Needed: the rear closure of an underwater motor, 500 a year. It holds the thrust bearings, the shaft seals and three rods that carry a duct. Datum: the tube's rear end face, plus toward the propeller.

- Tube 64 mm outside; bore 59 to -7, 58 from -8.5. Two O-rings of 2 mm cord seal in the 58 mm bore. Six countersunk M3 holes at -4.5, 60° apart, the first 30° from a rod.
- Two 6001 bearings (28 mm outside), -26.5 to -10.5, held by a flange with three M3 screws on a 38 mm circle; a 3 mm disc behind them.
- Two 22 mm seals and a spacer, -7 to +7, with 0.5 mm of room between them and the disc. An excluder, 16 x 3, ending at +26.
- A 12 mm shaft. A 19 mm washer turns at +27.
- Rods 6.03 mm, 120° apart. Their axes meet on the centreline at +7 and lean 22° aft; their feet stand 11 mm from that point.
- 294 N ahead, 210 N astern; up to 5.2 N m at one rod.
- Sea water, 3 bar.

Bearings, seals and spigot must share one axis, so they are bored and turned in one chucking from 6061-T6 bar. The dome follows in a second, and the part is anodised.

- The outside runs from 64 mm through an R8 shoulder into an R40 dome, then down to a 19 mm neck that matches the washer. The dome gives the rods metal to stand in: each socket is about 11.5 mm deep on its axis.
- The sockets are reamed to 6 mm, a 0.03 mm press fit. A 5.8 mm pilot lets the reamer stop short of the floor. About 1.5 mm of wall remains to the seal seat, so the feet can't go deeper.
- The 22 mm seals can't pass a 19 mm neck. Their seat therefore opens inward, behind the 28.01 mm bearing seat; only the excluder enters from outside.
- The rim bears on the tube's end and takes forward thrust directly.
- Two O-ring grooves lie inboard of the screws on a 57.95 mm land.

The part in OpenSCAD (millimetres):

```openscad
// Tail cap.
//
// Z points toward the propeller from the cap's inner face; the brief's datum, the tube's rear end face, lies at z = 27.5.
// A name that ends in _AT is a station: millimetres from the front face of the motor, where the datum is at 158.

$fn = 96;

eps = 0.01;
EDGE = 0.3;  // broken edge
LEAD_IN = 0.5;
SLIP = 0.05;  // play of a spigot, on its diameter
PITCH = 0.5;  // M3
TUBE_D = 64;
TUBE_AT = 8;
TUBE_L = 150;  // length of the tube
TAIL_BORE = 58;
RAMP = 0.5;
MOUTH_L = 7;  // the screws stand in a wider mouth, so the O-rings pass their holes unsqueezed
TAIL_MOUTH = TAIL_BORE + 2 * RAMP;
CAP_SCREWS = 6;
CAP_SCREW_D = 3;
CAP_SCREW_INSET = 4.5;
CAP_SCREW_CLOCK = 30;  // from a strut
CAP_TAP_R = 23;  // where the thread ends
CAP_DRILL_R = 22;  // where the hole ends
SPIGOT_L = 17;
GROOVE_W = 2.7;
GROOVE_DEPTH = 1.55;
GROOVES = [9, 13];  // from the cap's shoulder, inboard of the screws
TAIL_AT = 130.5;  // inner face of the tail cap
TAIL_SHOULDER = TUBE_AT + TUBE_L - TAIL_AT;
BOSS_D = 47;
SHOULDER_R = 8;
DOME_R = 40;
SHOULDER_RUN = 2.5;
NECK_R = 2;
NECK_END_AT = 184;
SHAFT_HOLE = 13;
TAIL_BEARING = [12, 28, 8, 17.1];  // 6001: bore, outside, width, inner ring
TAIL_SEAT = TAIL_BEARING[1] + 0.01;  // H7
RETAINER_T = 3;
RETAINER_PILOT = 1.5;
RETAINER_GAP = 0.5;  // under the flange, so that the pilot clamps even the narrowest outer rings
RETAINER_PCD = 38;
RETAINER_SCREWS = 3;
RETAINER_TAP = 6.5;
RETAINER_DRILL = 8;
RETAINER_AT = TAIL_AT - RETAINER_GAP - RETAINER_T;
TAIL_BEARING_AT = RETAINER_AT + RETAINER_T + RETAINER_PILOT;
CLIP_AT = TAIL_BEARING_AT + 2 * TAIL_BEARING[2];
BACKUP_T = 3;
SEAL_D = 22;
SEAL_W = 6;
SEAL_ROOM = 0.5;  // the widest seals still leave their retainer on its shoulder
GREASE_W = 2;
SEAL_AT = CLIP_AT + BACKUP_T;
SEAL_FLOOR_AT = SEAL_AT + SEAL_ROOM + 2 * SEAL_W + GREASE_W;
EXCLUDER_D = 16;  // in the end of the neck: keeps sand and line out and the grease in
EXCLUDER_W = 3;
HUB_D = 19;
STRUTS = 3;
STRUT_D = 6;
STRUT_LEAN = 22;
STRUT_APEX_AT = 165;  // where the struts' axes meet
STRUT_FOOT = 11;
STRUT_TOP = 67;
STRUT_L = STRUT_TOP - STRUT_FOOT;
SOCKET_PILOT = 5.8;  // the reamer stops short of the floor
SOCKET_STEP = 0.6;

function reversed(points) = [for (i = [len(points) - 1 : -1 : 0]) points[i]];

// (radius, z) points from (diameter, z) corners.
function half_section(points) = [for (p = points) [p[0] / 2, p[1]]];

// Points of an arc, without its first.
function arc(centre, r, from, to, steps) =
    [for (i = [1 : steps]) let (a = from + (to - from) * i / steps) centre + r * [cos(a), sin(a)]];

// Corners of a cap from its rim to the end of its spigot: the step for the screws, then the land that seals and centres.
function spigot_line(bore, shoulder, way) =
    let (
        step = bore + 2 * (RAMP - SLIP),
        land = bore - SLIP,
        floor_d = bore - 2 * GROOVE_DEPTH,
        line = [
            [TUBE_D, -EDGE], [TUBE_D - 2 * EDGE, 0], [step, 0], [step, MOUTH_L - EDGE], [land, MOUTH_L + EDGE],
            for (g = GROOVES) each [[land, g], [floor_d, g], [floor_d, g + GROOVE_W], [land, g + GROOVE_W]],
            [land, SPIGOT_L - LEAD_IN], [land - 2 * LEAD_IN, SPIGOT_L]
        ]
    )
    [for (p = line) [p[0], shoulder + way * p[1]]];

TAIL_L = NECK_END_AT - TAIL_AT;
TAIL_TAP = TAIL_MOUTH / 2 - CAP_TAP_R;
TAIL_DRILL = TAIL_MOUTH / 2 - CAP_DRILL_R;
BOSS_LINE = [[BOSS_D - 2 * LEAD_IN, 0], [BOSS_D, LEAD_IN], [BOSS_D, TAIL_SHOULDER - SPIGOT_L]];
TAIL_INSIDE = [
    [TAIL_SEAT + 2 * LEAD_IN, 0], [TAIL_SEAT, LEAD_IN], [TAIL_SEAT, SEAL_AT - TAIL_AT],
    [SEAL_D + 2 * RAMP, SEAL_AT - TAIL_AT], [SEAL_D, SEAL_AT - TAIL_AT + 1], [SEAL_D, SEAL_FLOOR_AT - TAIL_AT],
    [SHAFT_HOLE, SEAL_FLOOR_AT - TAIL_AT]
];
NECK_INSIDE = [
    [EXCLUDER_D + 2 * EDGE, TAIL_L], [EXCLUDER_D, TAIL_L - LEAD_IN],
    [EXCLUDER_D, TAIL_L - EXCLUDER_W], [SHAFT_HOLE, TAIL_L - EXCLUDER_W]
];

// (radius, z) points of the shoulder, the dome and the neck's blend.
function dome_points() =
    let (
        start = TAIL_SHOULDER + SHOULDER_RUN,
        lean = asin((TUBE_D / 2 - SHOULDER_R) / (DOME_R - SHOULDER_R)),
        centre = start - (DOME_R - SHOULDER_R) * cos(lean),
        foot = asin((HUB_D / 2 + NECK_R) / (DOME_R + NECK_R))
    )
    concat(
        [[TUBE_D / 2, start]],
        arc([TUBE_D / 2 - SHOULDER_R, start], SHOULDER_R, 0, 90 - lean, 16),
        arc([0, centre], DOME_R, 90 - lean, 90 - foot, 20),
        arc([HUB_D / 2 + NECK_R, centre + (DOME_R + NECK_R) * cos(foot)], NECK_R, 270 - foot, 180, 16)
    );

line = concat(
    [[HUB_D, TAIL_L - EDGE], [HUB_D - 2 * EDGE, TAIL_L]],
    NECK_INSIDE,
    reversed(TAIL_INSIDE),
    BOSS_LINE,
    reversed(spigot_line(TAIL_BORE, TAIL_SHOULDER, -1))
);

// A blind tapped hole that runs down from z = 0, with the drill's point.
module tapped_hole(d, thread, drilled) {
    core = d - PITCH;
    rotate_extrude()
        polygon(half_section([
            [0, 1], [d, 1], [d, -thread], [core, -thread], [core, -drilled],
            [0, -drilled - core / 2 * tan(20)]
        ]));
}

// A socket for a strut, from its floor outward.
module strut_socket() {
    cylinder(d = SOCKET_PILOT, h = SOCKET_STEP + eps);
    translate([0, 0, SOCKET_STEP])
        cylinder(d = STRUT_D, h = STRUT_L);
}

difference() {
    rotate_extrude($fn = 192)
        polygon(concat(half_section(line), dome_points()));

    for (k = [0 : CAP_SCREWS - 1])
        rotate([0, 0, CAP_SCREW_CLOCK + 360 / CAP_SCREWS * k])
            translate([TAIL_MOUTH / 2, 0, TAIL_SHOULDER - CAP_SCREW_INSET])
                rotate([0, 90, 0])
                    tapped_hole(CAP_SCREW_D, TAIL_TAP, TAIL_DRILL);

    for (k = [0 : RETAINER_SCREWS - 1])
        rotate([0, 0, 360 / RETAINER_SCREWS * k])
            translate([RETAINER_PCD / 2, 0, 0])
                rotate([180, 0, 0])
                    tapped_hole(CAP_SCREW_D, RETAINER_TAP, RETAINER_DRILL);

    // a socket for each strut
    for (k = [0 : STRUTS - 1])
        translate([0, 0, STRUT_APEX_AT - TAIL_AT])
            rotate([0, 90 - STRUT_LEAN, 360 / STRUTS * k])
                translate([0, 0, STRUT_FOOT])
                    strut_socket();
}
```
